- Job: spreads the load of a welding robot's pedestal on a concrete floor. 120 a year.
- Datum: the pedestal's axis, at floor level; y points to the rear.
- Above: a square tube, 230 mm wide with an 8 mm wall, welded on centrally.
- Below: concrete that takes M12 anchors at up to 4 kN pull each.
- A lifting eye, M8 with 13 mm of thread, at x −115, y 240.
- A cable duct lies on the floor from y = 304 mm rearwards.
- Worst load, when the arm runs into a stop: 4.9 kN m tipping in any direction, or 5.1 kN m of twist.
- Anchor holes are drilled in the floor through the finished part.
- Indoors, with spatter and dust.

The anchors set the outline. With four of them, at x ±250 and y ±215, a tipping moment of 4.9 kN m pulls about 4.6 kN on the worst one, over the 4 kN allowed. I add four more at x ±190 and y ±265, and the worst falls to about 2.5 kN. That gives a plate of 560 by 600 mm, which ends 4 mm before the duct. Its corners are cut off by 30 mm.

S235, 15 mm thick, welds well to the tube. The pull of one side's four anchors bends it at the tube's edge with up to 1.1 kN m. On the other side the floor presses on the plate's edge with 9.9 kN, and bends it with up to 1.7 kN m. The tube holds only 230 mm of the width; if that strip takes it all, the stress is about 200 MPa, under the yield of 235. The same thickness holds the eye's 13 mm of thread. But this one eye, 266 mm off the axis, can't lift the welded pedestal: its 83 kg or so would swing over and pull the M8 thread sideways. Lift the pedestal by two M16 eye bolts in opposite corners of its top, in the threads for the robot's foot. The M8 eye is screwed in only once the plate is anchored, so that nobody hooks the loose pedestal by it.

The plate is laser-cut with its anchor holes. They are 16 mm, so a drill that wanders in the concrete does no harm. Only the eye's hole is tapped; at 6.8 mm it is too narrow to laser well in 15 mm of steel, so it is drilled.

The part in CadQuery (millimetres):

```python
"""Floor plate."""

import cadquery as cq

CLEAR = {3: 3.4, 4: 4.5, 5: 5.5, 6: 6.6, 8: 9, 10: 11, 12: 13.5, 16: 18}


def corners(width, height):
    return [(i * width / 2, j * height / 2) for i in (-1, 1) for j in (-1, 1)]


WIDTH, DEPTH, THICK, CORNER = 560, 600, 15, 30
ANCHORS = corners(500, 430) + corners(380, 530)
ANCHOR_M = 12
FLOOR_EYE, FLOOR_EYE_DRILL = [(-115, 240)], 6.8  # tapped M8; the pedestal is lifted by its top, not by this eye

plate = (
    cq.Workplane("XY")
    .box(WIDTH, DEPTH, THICK, centered=(True, True, False))
    .edges("|Z")
    .chamfer(CORNER)
    .faces(">Z")
    .workplane(origin=(0, 0, 0))
    .pushPoints(ANCHORS)
    .hole(CLEAR[ANCHOR_M] + 2.5)
    .faces(">Z")
    .workplane(origin=(0, 0, 0))
    .pushPoints(FLOOR_EYE)
    .hole(FLOOR_EYE_DRILL)
)

result = plate
```
